A square beam carries a stone slab and turns through 90° in two round housings. This bush fills the space between beam and housing, and turns with the beam.

1. Beam: 50 mm square, corner radius 7 mm; it is pushed through on assembly.
2. Housing: steel, bore 85 mm, 80 mm long.
3. A 5 mm steel flange, 100 mm in diameter, is held against each end of the bush by two M6 countersunk screws, 35 mm either side of the axis. They reach 15 mm into the bush. The flanges trap the housing and must not pinch it.
4. Load 10.5 kN across the axis; a turn takes about 6 s, 30 times a day each way.
5. Water and stone slurry; greased on assembly.
6. 600 a year.

Slow turning under 10.5 kN on 84.4 x 80 mm is only 1.6 MPa, so a plain plastic bearing is enough. Acetal takes up little water and does not rust. I turn it from bar and mill the square hole.

The outside is 84.4 mm, which leaves 0.6 mm of play in the housing. The length is 81 mm, 1 mm more than the housing, so the flanges clamp on the bush and not on the steel. The hole is 50.6 mm square with 5.5 mm corners, so the beam's 7 mm corners pass freely. From the square to the outside the wall is thinnest at those corners, still 8.7 mm; the M6 holes leave 6.7 mm toward the square and 4.2 mm toward the outside.

The M6 holes sit over the flats of the square, where there is 17 mm of plastic. They are threaded 17 mm deep from each end, so the screws get a long hold in the soft material. Both ends have a 1 mm chamfer.

CAD program (CadQuery, mm):

```python
"""Pivot bush."""

import math
import cadquery as cq

SIDES = (-1, 1)
BUSH_D, BUSH_L, BUSH_SQUARE, SQUARE_R, BUSH_TAP = 84.4, 81, 50.6, 5.5, 17
FLANGE_SCREW = 35


def tapped(y, end):
    """A tapped hole in one end face, with a blind hole below it that ends in the drill's point."""
    depth = BUSH_TAP + 4
    point = 5 / 2 * math.tan(math.radians(20))
    profile = [
        (0, 0),
        (6 / 2, 0),
        (6 / 2, BUSH_TAP),
        (5 / 2, BUSH_TAP),
        (5 / 2, depth),
        (0, depth + point),
    ]
    return (
        cq.Workplane("XZ", origin=(0, y, 0))
        .polyline([(r, end * (BUSH_L / 2 - d)) for r, d in profile])
        .close()
        .revolve(360, (0, 0), (0, 1))
    )


square = cq.Workplane("XY").box(BUSH_SQUARE, BUSH_SQUARE, 2 * BUSH_L).edges("|Z").fillet(SQUARE_R)

result = (
    cq.Workplane("XY")
    .cylinder(BUSH_L, BUSH_D / 2)
    .edges("%CIRCLE")
    .chamfer(1)
    .cut(square)
)
for end in SIDES:
    for s in SIDES:
        result = result.cut(tapped(s * FLANGE_SCREW, end))
```
